Behind each thruster's propeller, a fairing that turns with it at up to 2,900 rpm must close the wake of the hub and let water into the flooded motor, and drain it on deck. Of a vehicle's eight thrusters, four lie level there and four stand nose up. The hub's flat rear face is the datum: 26.75 mm outer radius, a locating rim of 24.3 mm radius standing 1.5 mm proud, two opposite M3 clearance holes at 14 mm radius whose threads begin 3 mm deeper in the rotor, and four 5 mm flushing holes on the same radius, 60° to either side of each screw, that must stay open. One pair of M3 x 12 screws should release fairing and propeller together from astern; there is 60 mm of free length, the water is salt, and 320 are used a year.

The outside starts flush with the hub at 26.75 mm radius, stays almost straight for 22 mm, then curves in to a 5 mm radius tip at 53 mm. That closes the wake gently within the free length.

It is a hollow polycarbonate moulding with a 2.3 mm wall, drafted so that core and cavity part at the rim. The mouth fits over the hub's locating rim with 0.15 mm of radial gap.

Two wells, 6.2 mm across at the bottom, run in from astern to 4 mm floors. An M3 x 12 screw there passes 4 mm of floor and 3 mm of hub, and has 5 mm left for the rotor's thread. The heads sit deep inside the shape, out of the flow. A 6.2 mm hole through the tip feeds the open inside, and so all four flushing holes, and on deck drains the motors that stand nose up. On the four level thrusters it lies at half height, and alone it would keep 8 to 15 mm of salt water below the flushing holes, depending on where the propeller stops. So the rim has two opposite notches, 8 mm wide and 6 mm deep, a quarter turn from the wells: 4.5 mm of each stays open past the hub's locating rim, and on deck, with the power off, the propeller is turned by hand until one lies lowest. Surface tension then holds back 2 mm of water at most; in notches 3 mm wide and 4 mm deep it could hold 6 mm.

The part in CadQuery (millimetres):

```python
"""Tail cone."""

import math
import cadquery as cq

CLEAR = {2.2: 2.5, 2.5: 2.9, 2.9: 3.2, 3: 3.4, 4: 4.5, 5: 5.5}
HUB_R = 27
DRAFT = 1
WELL_D = 6.2
WELL_FLOOR = 4
TAIL_L, TAIL_BARREL, TAIL_TIP_R = 53, 22, 5  # it turns with the propeller, and two screws free both
PROP_SCREW_R = 14
DRAIN_W, DRAIN_DEPTH = 8, 6  # notches in the rim; the hub's locating rim covers 1.5 of their depth
SIDES = (1, -1)


def tan(degrees):
    return math.tan(math.radians(degrees))


PROP_SCREWS = [(0, s * PROP_SCREW_R) for s in SIDES]


def drafted(radius, z, parting):
    """The radius at z of an outer wall that has radius at the parting."""
    return radius - abs(z - parting) * tan(DRAFT)


def cones(places, radius, length, z=0):
    """Upright cones that widen with the draft from radius at z."""
    cone = cq.Solid.makeCone(radius, radius + length * tan(DRAFT), length)
    return (
        cq.Workplane("XY", origin=(0, 0, z))
        .pushPoints(places)
        .eachpoint(lambda loc: cone.moved(loc), True)
    )


def screw_wells(body, places, length, hole):
    bores = cq.Workplane("XY").pushPoints(places).circle(hole / 2).extrude(WELL_FLOOR)
    return body.cut(cones(places, WELL_D / 2, length, WELL_FLOOR)).cut(bores)


def ogive(inset, tip_r, length):
    """The tail cone's body, inset from its outside: a drafted barrel that runs into an arc."""
    radius = PROP_HUB_R - inset
    return (
        cq.Workplane("XZ")
        .moveTo(radius, 0)
        .lineTo(drafted(radius, TAIL_BARREL, 0), TAIL_BARREL)
        .tangentArcPoint((tip_r, length), relative=False)
        .lineTo(0, length)
        .lineTo(0, 0)
        .close()
        .revolve(360, (0, 0, 0), (0, 1, 0))
    )


PROP_HUB_R, TAIL_WALL, TAIL_BOSS_R = HUB_R - 0.25, 2.3, WELL_D / 2 + 1.6

room = ogive(TAIL_WALL, TAIL_TIP_R - 1, TAIL_L - TAIL_WALL).cut(
    cones(PROP_SCREWS, TAIL_BOSS_R, TAIL_L)
)

tail = ogive(0, TAIL_TIP_R, TAIL_L).cut(room)
tail = screw_wells(tail, PROP_SCREWS, TAIL_L, CLEAR[3])
# lets flushing water in, and drains a motor that stands nose up
tail = tail.cut(cq.Workplane("XY").circle(WELL_D / 2).extrude(TAIL_L))
# one cut makes both notches, between the wells; the lower one drains a cone that lies level
tail = tail.cut(cq.Workplane("XY").rect(2 * HUB_R, DRAIN_W).extrude(DRAIN_DEPTH, taper=DRAFT))

result = tail
```
